- Closes the underside of a robot arm's cast foot and carries a small circuit board inside it.
- Datum: the arm's vertical axis and the bench top, z = 0, seen from above.
- The foot has a round recess, 156 mm across and 4 mm deep, open downward. Its ledge surrounds a 132 mm opening.
- Four M3 threads in the ledge lie on a 144 mm circle, at 20°, 110°, 200° and 290°. Their button heads are 1.65 mm high.
- The board stands on four bought posts, 8 mm long with 4.2 mm shanks, at (−38, −7), (14, −7), (−38, −30) and (14, −30). Its underside lies at z = 10.5.
- Nothing may touch the bench.
- Load: the board, and a hand pushing plugs into it before the foot is closed.
- Indoors, with dust and splashes.
- 500 a year.

The plate must fit a shallow recess together with its screw heads, and stay flat while plugs are pushed in.

I laser cut it from 1.5 mm galvanised sheet. The zinc protects the faces without painting, and steel holds clinched posts well. A flat blank with round holes needs no tool of its own.

Against the ledge, the plate's underside lies at z = 2.5. The 1.65 mm heads then clear the bench by 0.85 mm. The posts are clinched flush with the underside, so their 8 mm length puts the board at z = 10.5.

The disc is 155.4 mm across, which leaves 0.3 mm all round in the cast foot's recess. The screw holes are 3.4 mm and keep 4 mm of metal to the edge. The four 4.2 mm post holes follow the board.

The part in build123d (millimetres):

```python
"""Sole plate, seen from above. Here z = 0 is its underside, which lies 2.5 mm above the bench top."""

from math import cos, radians, sin
from build123d import *

CLEAR = {2: 2.4, 2.5: 2.9, 3: 3.4, 4: 4.5, 5: 5.5, 6: 6.6, 8: 9}
SOLE_PLATE_D = 156
SOLE_SCREW_R = 72
SOLE_PLATE_T = 1.5
STANDOFF_D = 4.2
INLET_BOARD_SCREWS = ((-38, -7), (14, -7), (-38, -30), (14, -30))
UP = (Align.CENTER, Align.CENTER, Align.MIN)


def polar(r, angle, z=0):
    return Vector(r * cos(radians(angle)), r * sin(radians(angle)), z)


def circle_of(r, count, start=0, z=0):
    return [polar(r, start + k * 360 / count, z) for k in range(count)]


with BuildPart() as plate:
    Cylinder(SOLE_PLATE_D / 2 - 0.3, SOLE_PLATE_T, align=UP)
    with Locations(circle_of(SOLE_SCREW_R, 4, 20)):
        Hole(CLEAR[3] / 2)
    with Locations(*INLET_BOARD_SCREWS):
        Hole(STANDOFF_D / 2)

result = plate.part
```
